The cover for three AA cells in a toy's back must open only with a tool, and its fastener may not come away from it. Measure from the middle cell's axis, and inward from the outer skin. The recess is 58.6 mm wide, runs from 31.8 mm below to 23.5 mm above, and is 1.8 mm deep. Behind its upper edge are two pockets 7.6 mm wide, 15 mm either side of the centre, reaching 1.8 mm up behind a 1.8 mm lip. An M2.5 threaded insert sits on the centre line, 27.6 mm below, with its mouth 10.1 mm in. Over it is a well for a boss, 8 mm across at its floor, which lies 5.8 mm in; a 4 mm hole leads on to the insert. The cells are 14.8 mm apart and their tops lie 2.25 mm in. A child may press on the cover with 110 N. The toy needs 100,000 a year.

Two tabs and one screw close the door, so a parent handles only one fastener. The tabs are 7 mm wide and hook 1.4 mm behind the lip. The screw has a 1.9 mm neck that slides in a threaded washer, 4.5 mm across, pressed into the back of the door's boss. Its thread leaves the insert after 3.5 mm but meets the washer only after 4.3 mm, so it comes free and still can't drop out. The head is sunk in a 5.4 mm well. The plate is moulded ABS, 1.8 mm thick to lie flush, with 0.2 mm of gap round it. That plate alone would bend under 110 N, so three low ribs stand 0.15 mm above the cells, which then take the push. The same ribs keep the cells from jumping off their contacts in a fall.

The model, in CadQuery:

```python
"""Battery door.

Its origin lies on the outer skin, level with the middle cell's axis; z points up and -y inward.
The constants for y and z count from the toy's seam and floor; PACK_Y and BOX_Z are taken off them below.
"""

import math
import cadquery as cq

PACK_Y = 40
CELL_PITCH = 14.8
BOX_Z = 130.3
CELL_ZS = [BOX_Z + k * CELL_PITCH for k in (-1, 0, 1)]
DOOR_T, DOOR_X, DOOR_Z, DOOR_TAB_X, DOOR_TAB_W = 1.8, 29.3, (98.5, 153.8), 15, 7
DOOR_SCREW_Z, DOOR_SEAT_Y, DOOR_SEAT_T, DOOR_BOSS_D = 102.7, 36.4, 1.2, 7.4
CAPTIVE = dict(d=2.5, pitch=0.45, length=10, head=5, high=2.1, neck=1.9, neck_length=6.5)
WASHER_D = 4.5
WASHER_T = 1
WASHER_GRIP = 0.06
WASHER_Y = DOOR_SEAT_Y - DOOR_SEAT_T - WASHER_T


def tan(angle):
    return math.tan(math.radians(angle))


def pad(x, z, y0, y1, draft):
    """A block over the ranges x and z that starts at y0 and tapers toward y1."""
    return (
        cq.Workplane("XZ", origin=(sum(x) / 2, y0, sum(z) / 2))
        .rect(x[1] - x[0], z[1] - z[0])
        .extrude(y0 - y1, taper=draft)
    )


def about(middle, size):
    return middle - size / 2, middle + size / 2


def pin_y(y0, y1, d, draft):
    """A boss or core pin along y at the screw: d across at y0, growing toward y1."""
    return (
        cq.Workplane("ZX", origin=(0, y0, DOOR_SCREW_Z - BOX_Z))
        .circle(d / 2)
        .extrude(y1 - y0, taper=-draft)
    )


def outline(lean):
    """The door's rounded outline, drawn in by lean on every side."""
    return (
        cq.Sketch()
        .rect(2 * (DOOR_X - 0.2 - lean), DOOR_Z[1] - DOOR_Z[0] - 0.4 - 2 * lean)
        .vertices()
        .fillet(1.4)
    )


under = -DOOR_T
part = (
    cq.Workplane("XZ", origin=(0, under, sum(DOOR_Z) / 2 - BOX_Z))
    .placeSketch(outline(0), outline(DOOR_T * tan(2)).moved(cq.Location((0, 0, -DOOR_T))))
    .loft(ruled=True)
    .faces(">Y")
    .edges()
    .fillet(0.4)
)

edge = DOOR_Z[1] - BOX_Z
for x in (-DOOR_TAB_X, DOOR_TAB_X):
    part = part.union(pad(about(x, DOOR_TAB_W), (edge - 4, edge + 1.4), under - 0.2, under - 1.6, draft=2))
    part = part.union(pad(about(x, DOOR_TAB_W), (edge - 4, edge - 0.2), under - 0.2, under, draft=0))

seat, end = DOOR_SEAT_Y - PACK_Y, WASHER_Y - PACK_Y
part = (
    part.union(pin_y(end, under + 0.5, DOOR_BOSS_D, 1.5))
    .cut(pin_y(end, end + WASHER_T, WASHER_D - WASHER_GRIP, 0))
    .cut(pin_y(seat, 1, CAPTIVE["head"] + 0.4, 1))
    .cut(pin_y(seat - 2, 0, CAPTIVE["d"] + 0.2, 0))
)

for z in CELL_ZS:
    part = part.union(pad((-16, 16), about(z - BOX_Z, 1.2), under + 0.5, under - 0.3, draft=2))

result = part
```
